Each of the two friction hinges in a prosthetic thumb needs a pivot that also clamps it. The turning leaf has a 7 mm bore and is 3 or 3.6 mm thick, with a bronze washer on either side, 13 mm across, 7.1 mm in bore and 0.5 mm thick. Beyond them lies the fixed leaf, 4 mm thick where the turning leaf has 3.6 mm and 4.7 mm thick where it has 3 mm, with a hexagonal hole 6 mm across flats. Disc springs behind that leaf pull on the pivot with 1,700 N through an M4 screw. The hinge slips at 2.6 N m, and neither screw nor springs may turn with it. Sweat reaches it. 200 a year, one design for both hinges.

The post must clamp, guide and resist turning in one piece. It is turned from 303 stainless, its hexagon is milled, and it is passivated against sweat.

A flange 13 mm across and 1.5 mm thick backs the outer washer over its whole face. A 6.95 mm journal guides the turning leaf. After 3.6 mm it becomes a hexagon, 5.96 mm across flats, which slides in the fixed leaf and takes half the friction torque, 1.3 N m. In the thinner stack the fixed leaf begins at 4 mm, so the hexagon starts before it in both hinges.

The shank is 8 mm long and ends at least 0.6 mm short of the fixed leaf's back, so the screw always pulls on the springs. Around the through M4 thread, 18 mm² remains in the hexagon: 1,700 / 18 = 94 MPa.

The part in CadQuery (millimetres):

```python
"""Hinge post. Its flange lies under z = 0, and is the hinge's second friction face."""

import math
import cadquery as cq

SLIP = 0.04
RUN = 0.05
NOSE_R = 6.5
FRICTION_D = 2 * NOSE_R
HINGE_D = 7
HINGE_HEX = 6
HINGE_FLANGE_T, HINGE_JOURNAL, HINGE_L, HINGE_EDGES = 1.5, 3.6, 8, (0.6, 0.4)


def cos(degrees):
    return math.cos(math.radians(degrees))


flange = (
    cq.Workplane("XY")
    .circle(FRICTION_D / 2)
    .extrude(-HINGE_FLANGE_T)
    .faces("<Z")
    .edges()
    .chamfer(HINGE_EDGES[0])
)

post = (
    cq.Workplane("XY")
    .circle((HINGE_D - RUN) / 2)
    .extrude(HINGE_L)
    .faces(">Z")
    .edges()
    .chamfer(HINGE_EDGES[1])
)

around_hexagon = (
    cq.Workplane("XY", origin=(0, 0, HINGE_JOURNAL))
    .circle(HINGE_D)
    .polygon(6, (HINGE_HEX - SLIP) / cos(30))
    .extrude(HINGE_L)
)

result = (
    flange.union(post)
    .cut(around_hexagon)
    .faces(">Z")
    .workplane(origin=(0, 0, 0))
    .hole(4)  # M4
)
```
